- The one point from which a glass lifter and its pane hang: 25 kN, with the pull leaning up to 12° to the front.
- Datum: the shackle pin's axis, 215 mm above the cabinet's roof. The shackle has a 19 mm pin and a 27 mm jaw.
- On the roof stand two cheeks, 21.5 mm apart and 90 mm high, from 60 to 300 mm in front of the datum. Two 25 mm cross pins join them to this part, 95 and 265 mm in front and 45 mm above the roof.
- A rib 20 mm thick and 66 mm high crosses between the cheeks, 200 mm in front.
- A pane tilted back passes 40 mm behind the shackle pin's axis.
- Removable; outdoors; 20 a year.

The eye reaches back over its rear pin, so it works as a lever. About that pin the leaning pull gives 95 × 24.5 + 170 × 5.2 = 3,200 N m, and the front pin holds the eye's front end up with 3,200 / 170 = 19 kN.

A 20 mm S355 plate fits both the cheeks and the shackle's jaw. The shackle's hole is 20 mm in a rounded end of 26 mm radius. That leaves 16 mm of steel round it, at 25,000 / (2 × 16 × 20) = 39 MPa, and 14 mm to the pane.

A notch 40 mm wide, its top 76 mm above the roof, clears the rib by 10 mm, with 10 mm corner radii. The front shoulder is kept 90 mm high so that 52 mm of depth remains above the notch. Even the longest lever there, 85 mm, gives 19,000 × 85 / (20 × 52² / 6) = 179 MPa, half the yield.

The outline is laser-cut, and the pin holes are reamed in the cheeks' jig.

CAD program (CadQuery, mm):

```python
"""Lifting eye, drawn flat: X runs to the back, Y up and Z through its thickness.
The datum, the shackle pin's axis, lies at X = LIFT_Y = -80 and Y = LIFT_Z = 1092."""

from math import acos, atan2, cos, hypot, sin
import cadquery as cq

SIDES = (-1, 1)
HEAD_TOP = 865
TOP_T = 12
RIB_Y = -280
RIB_T = 20
RIB_MIDDLE = 66
ROOF = HEAD_TOP + TOP_T
LIFT_T, LIFT_Y, LIFT_Z, LIFT_R, LIFT_HOLE = 20, -80, 1092, 26, 20  # clear of a tall pane that is tilted right back; takes a 3.25 t shackle to EN 13889
LIFT_CHEEK_H, LIFT_SPAN = 90, (-380, -140)
LIFT_SHOULDERS = (LIFT_CHEEK_H, RIB_MIDDLE)  # above the roof; the high front one gives the eye its depth over the notch for the rib
LIFT_PINS = (-345, -175)
LIFT_PIN_Z = 922
LIFT_PIN_D = 25


def tangent_point(centre, r, point, hand):
    """Where the line from a point touches a circle, on its left (1) or right (-1) seen from the centre."""
    dx, dy = point[0] - centre[0], point[1] - centre[1]
    angle = atan2(dy, dx) + hand * acos(r / hypot(dx, dy))
    return centre[0] + r * cos(angle), centre[1] + r * sin(angle)


shoulders = [(y, ROOF + height) for y, height in zip(LIFT_SPAN, LIFT_SHOULDERS)]
touch = [tangent_point((LIFT_Y, LIFT_Z), LIFT_R, p, s) for p, s in zip(shoulders, SIDES)]

notch_bottom, notch_top = ROOF - RIB_T, ROOF + RIB_MIDDLE + 10
notch = (
    cq.Workplane("XY")
    .moveTo(RIB_Y, (notch_bottom + notch_top) / 2)
    .rect(2 * RIB_T, notch_top - notch_bottom)
    .extrude(LIFT_T)
    .edges("|Z")
    .fillet(10)
)

eye = (
    cq.Workplane("XY")
    .polyline([touch[0], shoulders[0], *[(y, ROOF + 2) for y in LIFT_SPAN], shoulders[1], touch[1]])
    .threePointArc((LIFT_Y, LIFT_Z + LIFT_R), touch[0])
    .close()
    .extrude(LIFT_T)
    .cut(notch)
)
eye = (
    eye.faces(">Z")
    .workplane(origin=(0, 0, 0))
    .pushPoints([(LIFT_Y, LIFT_Z)])
    .hole(LIFT_HOLE)
    .faces(">Z")
    .workplane(origin=(0, 0, 0))
    .pushPoints([(y, LIFT_PIN_Z) for y in LIFT_PINS])
    .hole(LIFT_PIN_D)
)

result = eye
```
